- One of two rails on which a 35 kg circuit breaker is set down, pushed in and lifted off.
- Datum, breaker connected: y rearward from the cradle's front edge, z up from the middle of the channel that holds the rail.
- Channel: 34 high and 6.3 deep inside, front end at y 12.
- The breaker's two carrying pins, 12 mm, lie at y 84 and 176, z 4.5. They come in from above.
- The rail pulls out 180 mm by hand. A 5 mm pin fixed in the channel at y 48, z 13.5 must stop it there.
- A 6 mm roller, centre at y 92, z -17.1, locks rail to channel and passes on 500 N along y. It drops 2.8 mm to let go.
- A pull handle joins the inner face at y 23 to 39, z -12 to 8.
- While the breaker is set down, a front pin may carry 170 N alone.
- 6,000 a year; greased, indoors.

Everything the rail does can be cut into the outline of a flat bar, so it is laser-cut from 6 mm S355 plate and needs no bending. At 6 x 33.6 it slides in the 6.3 x 34 channel.

Two notches 12.2 wide, open at the top, take the carrying pins, so the breaker simply lowers in. A recess in the top edge runs from y 45.5 to 230.5: 180 of travel plus the 5 mm stop pin. A round notch of 6.2 in the lower edge takes the lock roller. With the rail midway in the channel's height, the roller reaches 2.7 into it, and a drop of 2.8 clears it by 0.1. But the breaker's weight lays the rail 0.2 lower, on the channel's floor, and the channel 0.1 lower, on the guide that carries the roller, so the dropped roller still stands 0.2 in the notch. The notch's corner meets it only 21° from its crown, and the first pull lifts the rail over it: with half the breaker's 343 N on one roller, that takes 172 x tan 21° = 66 N a rail, plus friction. So a drop of 2.8 doesn't let the rail go. The roller's pocket in the guide must be 0.4 deeper: a drop of 3.2 clears the loaded rail by 0.2.

The weakest place is under a pin notch, where 15.3 mm of height remains. Pulled out, with 170 N on the front pin, the rear notch sees 170 x 92 = 15.6 N m. Over 6 x 15.3²/6 = 234 mm³ that is 67 MPa, far below the plate's 355. The rail is zinc plated with its handle.

CAD program (CadQuery, mm):

```python
"""Rail."""

import cadquery as cq

PLATE = 3
MID_Z = 163
CHANNEL_H, CHANNEL_Y = 40, (12, 286)
GUIDE_GAP = CHANNEL_H / 2 + 0.1
RAIL_X = (152.75, 158.75)
PULL_OUT = 180
RAIL_STOP = (48, MID_Z + 13.5)
CARRYING_PINS, CARRY_D = [(y, MID_Z + 4.5) for y in (84, 176)], 12
LOCK_Y = 92
LOCK_D = 6

half, thick = CHANNEL_H / 2 - PLATE - 0.2, (RAIL_X[1] - RAIL_X[0]) / 2

rail = (
    cq.Workplane("YZ")
    .moveTo((CHANNEL_Y[0] + 2 + CHANNEL_Y[1]) / 2, 0)
    .rect(CHANNEL_Y[1] - CHANNEL_Y[0] - 2, 2 * half)
    .extrude(thick, both=True)
    .edges("|X")
    .fillet(2)
)

# Recess along the top edge for the rail stop
stop_recess = (
    cq.Workplane("YZ")
    .moveTo(RAIL_STOP[0] + PULL_OUT / 2, (10.5 + 25) / 2)
    .rect(PULL_OUT + 5, 25 - 10.5)
    .extrude(thick, both=True)
    .edges("|X")
    .fillet(1)
)
rail = rail.cut(stop_recess)

# Open slots for the carrying pins
for y, z in CARRYING_PINS:
    bottom = z - MID_Z + 0.1
    slot = (
        cq.Workplane("YZ")
        .moveTo(y, (bottom + 20) / 2)
        .slot2D(20 - bottom + CARRY_D + 0.2, CARRY_D + 0.2, 90)
        .extrude(thick, both=True)
    )
    rail = rail.cut(slot)

# Lock notch in the bottom edge
lock_notch = (
    cq.Workplane("YZ")
    .moveTo(LOCK_Y, LOCK_D / 2 - GUIDE_GAP)
    .circle((LOCK_D + 0.2) / 2)
    .extrude(thick, both=True)
)
rail = rail.cut(lock_notch)

result = rail
```
